Each television cabinet has two front pillars that are both legs and part of the fluted, oak-look front. That makes 4,000 a year.

Heights are from the floor, and sideways positions from the pillar's centreline.

- Behind it, on the centreline, stand the 18 mm edges of a divider and, below that, a brace.
- The divider takes cam bolts at 200 and 370 mm and 8 mm dowels at 232 and 338. The brace takes a cam bolt at 60 and dowels at 28 and 92.
- The cabinet's top surface is at 450 mm, and the pillar should finish level with it.
- Doors close on either side, with their backs 3.5 mm in front of the pillar's back.
- Knock-in glides, 2 mm high with a 5 mm stem, keep it off the floor.
- Worst load: 800 N down through the brace joint.
- No fixing may show in front.

The pillar is cut from 18 mm MDF, 120 mm wide and 448 high, which with the glides reaches 450. MDF suits flutes because it is solid and even all through. They cut away any facing, so the pillar is coated afterwards.

Three upright ridges at 40 mm pitch put one ridge on the centreline, where all the fittings are. The bolt and dowel holes, 12 mm deep from the back, would leave only 1.5 mm under a valley. Under the ridge they leave about 5 mm.

At the brace, two 8 mm dowels take the 800 N at 8 N/mm² in shear, without counting the bolt. Two glides, 40 mm to each side, sit under the outer ridges, where the bottom edge is thickest.

The flanks are flat, so each is faced in one pass with the board on a wedge.

CAD program (CadQuery, mm):

```python
"""Pillar."""

import cadquery as cq

HEIGHT = 450
BOARD = 18
BASE_H = 120  # floor to the underside of the carcass
GLIDE_H = 2
GLIDE_HOLE = 5
GLIDE_IN = 20
MID_Z = (BASE_H + HEIGHT) / 2
PILLAR_W = 120
PILLAR_RIDGES = 3
FLUTE_DEPTH, FLUTE_BLEND = 4.5, 9
PILLAR_GLIDES = [(side * (PILLAR_W / 2 - GLIDE_IN), -BOARD / 2) for side in (-1, 1)]
BOLT_HOLE = 5
DOWEL_HOLE = 8
FACE_DEPTH = 12

# heights of the fittings in the back face
CAMS = [MID_Z - 85, MID_Z + 85, 60]
DOWELS = [MID_Z - 53, MID_Z + 53, 28, 92]


def drill(plane, points, d, depth):
    """Cutters for blind holes that run along the plane's normal."""
    return plane.pushPoints(points).circle(d / 2).extrude(depth)


def fluted_section(width, ridges):
    """Flat back on y = 0, V ridges with eased crests toward -y."""
    zigzag = [(width * (k / ridges - 1) / 2, -BOARD if k % 2 else FLUTE_DEPTH - BOARD) for k in range(2 * ridges + 1)]
    outline = [(width / 2, 0), (-width / 2, 0), *zigzag, (width / 2, 0)]
    return cq.Sketch().polygon(outline).vertices("<Y").fillet(FLUTE_BLEND).reset()


pillar = (
    cq.Workplane("XY", origin=(0, 0, GLIDE_H))
    .placeSketch(fluted_section(PILLAR_W, PILLAR_RIDGES))
    .extrude(HEIGHT - GLIDE_H)
    .cut(drill(cq.Workplane("XZ"), [(0, z) for z in CAMS], BOLT_HOLE, FACE_DEPTH))
    .cut(drill(cq.Workplane("XZ"), [(0, z) for z in DOWELS], DOWEL_HOLE, FACE_DEPTH))
    .cut(drill(cq.Workplane("XY", origin=(0, 0, GLIDE_H)), PILLAR_GLIDES, GLIDE_HOLE, FACE_DEPTH))
)

result = pillar
```
